- One of a pair of posts between which a toy boat's motor case tilts.
- Datum: deck top, at the post's inner face, middle of the socket; x outward, y aft, z up, mm.
- Socket in the deck: 17 long, 3.5 wide with crush ribs 3.15 apart, open below at z -7.5. A web 1.2 wide crosses it at y 4.2, from z -2.5 down.
- The case has a 4.4 pin along x at z 19.5, reaching x 3.2. Its flat cheek, at x -0.1, has a lower edge 3.5 below the pin.
- The case must stay at any angle from level to 60° aft end down, and stop at both.
- Loads: about 2 mN m of overhang; a 4 N push 125 aft of the pin, shared by two posts.
- Assembled by a child, without tools.
- Quantity: 30,000 a year.

Friction has to hold the case, so the top is a fork rather than a closed eye. Its jaw tips stand 0.2 mm inside the pin's diameter and press it into the cradle. A 1 mm slit reaching 6 mm below the pivot lets the jaws spring. I expect some 60 mN m, far above the 2 mN m of overhang.

The post is ABS, moulded flat, 3.2 mm thick. It tapers from 20.5 mm at the deck to a rounded top of 4.6 mm radius, and a gusset on the inner side props it.

A ledge 1.6 mm thick on the same side has two faces: the cheek rests on one when level and on the other at 60°. A 4 N push up at the level stop puts about 250 N mm on each post, or 50 N at a 5 mm lever. That tries to open the fork, which is the weak spot. Each jaw takes 25 N upward, which bends its neck beside the pin. A top of 3.8 mm radius would leave a neck of 1.8 mm, bent with some 80 N mm: about 46 MPa, where ABS yields at 40 or so. The fork could then stay spread and lose its grip. Hence the radius of 4.6 mm: the neck is 2.6 mm thick, and some 90 N mm puts about 25 MPa on it.

The tongue snaps in with two barbed legs, and with the ledge facing inward its off-centre slot fits only its own socket.

CAD program (CadQuery, mm):

```python
"""Left post."""

import cadquery as cq
from math import acos, atan2, cos, degrees, hypot, radians, sin, tan

DRAFT, FINE_DRAFT = 1, 0.5
EDGE_R = 0.4
LEAD_IN = 0.3
PLAY = 0.2  # behind a barb, and across the slot for the socket's web
BARB, BARB_H = 0.4, 1.5  # snap legs
LEG_T, LEG_SLIT = 1.1, 1
PINCH = 0.2  # on the diameter, twice what the moulds scatter
SOCKET_DEEP = 7.5
TONGUE_DEEP = SOCKET_DEEP + PLAY + BARB_H
BRACKET_RIM = 1.3
PIVOT_Z = 19.5
POST_T = 3.2
POST_ROOT, POST_TOP_R = 20.5, 4.6  # the top leaves each jaw 2.6 thick beside the pin
POST_TONGUE_L = 17
POST_KEY_Y, POST_KEY_W, POST_KEY_TOP = 4.2, 1.2, -2.5
CASE_PIN_D, FORK_GAP = 4.4, 2
FORK_SLIT_W, FORK_SLIT_L = 1, 6  # below the pivot
FORK_LAND_Z = 1.4  # above the pivot
GUSSET_L, GUSSET_H, GUSSET_T, GUSSET_TOE = 6, 11.5, 2, 1
LEDGE_T, LEDGE_L, LEDGE_FORE, LEDGE_NOSE = 1.6, 5.5, -5, 2
LEDGE_DROP = 3.5  # below the pivot
MOTOR_DIP = 60


def polar(r, angle, centre=(0, 0)):
    return centre[0] + r * cos(radians(angle)), centre[1] + r * sin(radians(angle))


def barb(face, catch):
    """Corners of a barb on a leg's outer face: the catch, a land, and the lead-in down to the tip."""
    return (face, catch), (face + BARB, catch), (face + BARB, catch - LEAD_IN), (face - LEAD_IN, catch - BARB_H)


def tongue_outline(length):
    half = [(length / 2, BRACKET_RIM), *barb(length / 2, -SOCKET_DEEP - PLAY)]
    return cq.Workplane("YZ").polyline(half + [(-y, z) for y, z in reversed(half)]).close()


def post_eye():
    """A fork: the tips of its two jaws spring on the case's pin and hold it down in the cradle. The pin goes in from the side."""
    pivot = cq.Workplane("YZ", origin=(0, 0, PIVOT_Z))
    lead_in = cq.Solid.makeCone(
        CASE_PIN_D / 2 + LEAD_IN, CASE_PIN_D / 2 - LEAD_IN, 2 * LEAD_IN,
        cq.Vector(0, 0, PIVOT_Z), cq.Vector(1, 0, 0),
    )
    return (
        pivot.circle(CASE_PIN_D / 2).extrude(POST_T)
        .cut(pivot.moveTo(0, FORK_LAND_Z + CASE_PIN_D / 2).rect(CASE_PIN_D, CASE_PIN_D).extrude(POST_T))
        .union(pivot.circle((CASE_PIN_D - PINCH) / 2).extrude(POST_T))
        .union(pivot.moveTo(0, POST_TOP_R).rect(FORK_GAP, 2 * POST_TOP_R).extrude(POST_T))
        .union(pivot.slot2D(2 * FORK_SLIT_L, FORK_SLIT_W, 90).extrude(POST_T))
        .union(cq.Workplane(obj=lead_in))
    )


pivot = (0, PIVOT_Z)
lean = degrees(atan2(-PIVOT_Z, POST_ROOT / 2) + acos(POST_TOP_R / hypot(PIVOT_Z, POST_ROOT / 2)))
post = (
    cq.Workplane("YZ")
    .moveTo(*polar(POST_TOP_R, 180 - lean, pivot))
    .lineTo(-POST_ROOT / 2, 0)
    .lineTo(POST_ROOT / 2, 0)
    .lineTo(*polar(POST_TOP_R, lean, pivot))
    .threePointArc(polar(POST_TOP_R, 90, pivot), polar(POST_TOP_R, 180 - lean, pivot))
    .close()
    .extrude(POST_T, taper=DRAFT)
    .faces(">X").edges("not <Z").fillet(EDGE_R)
)

# The legs at the tongue's ends snap under the deck's socket, and are pinched from below to free it
slit_y = POST_TONGUE_L / 2 - LEG_T - LEG_SLIT / 2
slits = (
    cq.Workplane("YZ")
    .pushPoints([(-slit_y, -TONGUE_DEEP), (slit_y, -TONGUE_DEEP)])
    .slot2D(2 * TONGUE_DEEP, LEG_SLIT, 90)
    .extrude(POST_T)
)
post = post.union(tongue_outline(POST_TONGUE_L).extrude(POST_T)).cut(slits)
post = post.edges("|Y and <Z").edges(cq.selectors.LengthNthSelector(-1)).chamfer(LEAD_IN)

gusset = (
    cq.Workplane("YZ")
    .moveTo(0, GUSSET_H / 2)
    .rect(GUSSET_T, GUSSET_H)
    .workplane(offset=-GUSSET_L)
    .moveTo(0, GUSSET_L * tan(radians(FINE_DRAFT)) + GUSSET_TOE / 2)
    .rect(GUSSET_T - 2 * GUSSET_L * tan(radians(DRAFT)), GUSSET_TOE)
    .loft(ruled=True)
)

# The case's cheek lies on the ledge with the shaft level, and against its slope with the shaft down
corner = (-LEDGE_DROP * tan(radians(MOTOR_DIP / 2)), PIVOT_Z - LEDGE_DROP)
foot = polar(LEDGE_L, -MOTOR_DIP, corner)
ledge = (
    cq.Workplane("YZ")
    .polyline([
        corner,
        (LEDGE_FORE, corner[1]),
        (LEDGE_FORE, corner[1] - LEDGE_NOSE),
        (-foot[0] - GUSSET_T / 2, foot[1]),
        foot,
    ])
    .close()
    .extrude(-LEDGE_T)
)

# slot for the web in its own socket
key_slot = (
    cq.Workplane("YZ")
    .moveTo(POST_KEY_Y, -TONGUE_DEEP)
    .slot2D(2 * (TONGUE_DEEP + POST_KEY_TOP + POST_KEY_W), POST_KEY_W + PLAY, 90)
    .extrude(POST_T)
)

result = post.union(gusset).union(ledge).cut(post_eye()).cut(key_slot)
```
